Four equal arms carry a mower's deck from two cross shafts, and this is one of them. It is fixed to a 20 mm shaft and holds, 180 mm away, a flanged bronze bush of 20 mm outside diameter for the deck's pivot, hanging 16° below level with the deck raised and 52° with it lowered; the deck's top face lies 18 mm below that pivot. If the mower reverses one side of its deck into a stump, a single arm takes 1,250 N at the pivot, square to its length and in its plane of swing; the site is wet and dirty, and 400 are needed a year.

The load bends the arm in its plane of swing, so a flat plate on edge is the direct answer: 6 mm thick and 26 mm wide. At the edge of the shaft hole the moment is 1,250 × 170 = 212 N m. On a section modulus of 6 × 26² / 6 = 676 mm³ that gives 314 MPa. S235 would yield; S355 holds, though with little to spare.

Both ends widen to 32 mm eyes, which leave about 6 mm round the holes. A bigger eye would soon touch the deck, whose top is 18 mm below the pivot; this one clears it by about 2 mm.

The outline is laser cut. The shaft hole is 20.4 mm, an easy fit before welding. The bush's seat is cut undersize and reamed to 20 mm afterwards, in line with the arm at the shaft's other end, so that welding distortion doesn't make the deck bind.

The part in CadQuery (millimetres):

```python
"""Lift link. Along +x from its eye on the lift shaft."""

import cadquery as cq

PLATE = 6
CUT_PLAY = 0.4
LINK_L = 180
LINK_W = 26
LINK_EYE = 32
LIFT_SHAFT_D = 20
BUSH_D = 20

piece = (
    cq.Workplane("XY")
    .center(LINK_L / 2, 0)
    .rect(LINK_L, LINK_W)
    .extrude(PLATE)
)
for x, hole in ((0, LIFT_SHAFT_D + CUT_PLAY), (LINK_L, BUSH_D)):
    eye = cq.Workplane("XY").center(x, 0).circle(LINK_EYE / 2).extrude(PLATE)
    bore = cq.Workplane("XY").center(x, 0).circle(hole / 2).extrude(PLATE)
    piece = piece.union(eye).cut(bore)

result = piece
```
